Small linear slides find their home position with an optical fork. Design the flag that interrupts its light.

Datum: the centre of the rail block's mounting face; u across the rail, v along the travel toward home, w out of the face.

- The block has four M3 threads at u ±7.5, v ±5. A carriage is screwed to it with 1 mm between their faces.
- With the slide at home, the fork's slot opens at u = -16 and ends at u = -25, between w = -2 and w = 3. Its beam crosses at v = 7.
- The flag must reach at least 5 mm into the slot, and must free the beam within 3 mm of leaving home.
- The slide moves at up to 200 mm/s. The carriage's seat mustn't become soft or uneven.
- Each instrument has four slides: 1,600 flags a year.

The 1 mm gap between block and carriage is room enough for a flat flag, clamped by the carriage's own screws. It needs no bracket and no screws of its own.

Clamped there, it is also a shim under the carriage, so it has to be hard and even. I use 1 mm stainless steel 304, laser cut and tumbled to remove burrs. It needs no coating whose thickness would vary.

A body of 21 x 18 mm covers the four screws, through 3.4 mm holes. From it a 9 mm wide tail runs to u = -22. That is 6 mm into the slot, with 3 mm left to its end and 2 mm on either side.

The tail's edge lies at v = 9, 2 mm past the beam, so the light returns once the slide has moved 2 mm.

The part in CadQuery (millimetres):

```python
"""Home flag."""

import cadquery as cq

BLOCK_HOLES = [(y, z) for y in (-7.5, 7.5) for z in (-5, 5)]


def make_home_flag():  # lies between rail block and carriage
    return (
        cq.Workplane("XY")
        .polyline([(10.5, -9), (10.5, 9), (-22, 9), (-22, 0), (-10.5, 0), (-10.5, -9)])
        .close()
        .extrude(1)
        .edges("|Z")
        .fillet(1)
        .faces(">Z")
        .workplane(origin=(0, 0, 0))
        .pushPoints(BLOCK_HOLES)
        .hole(3.4)
    )


result = make_home_flag()
```
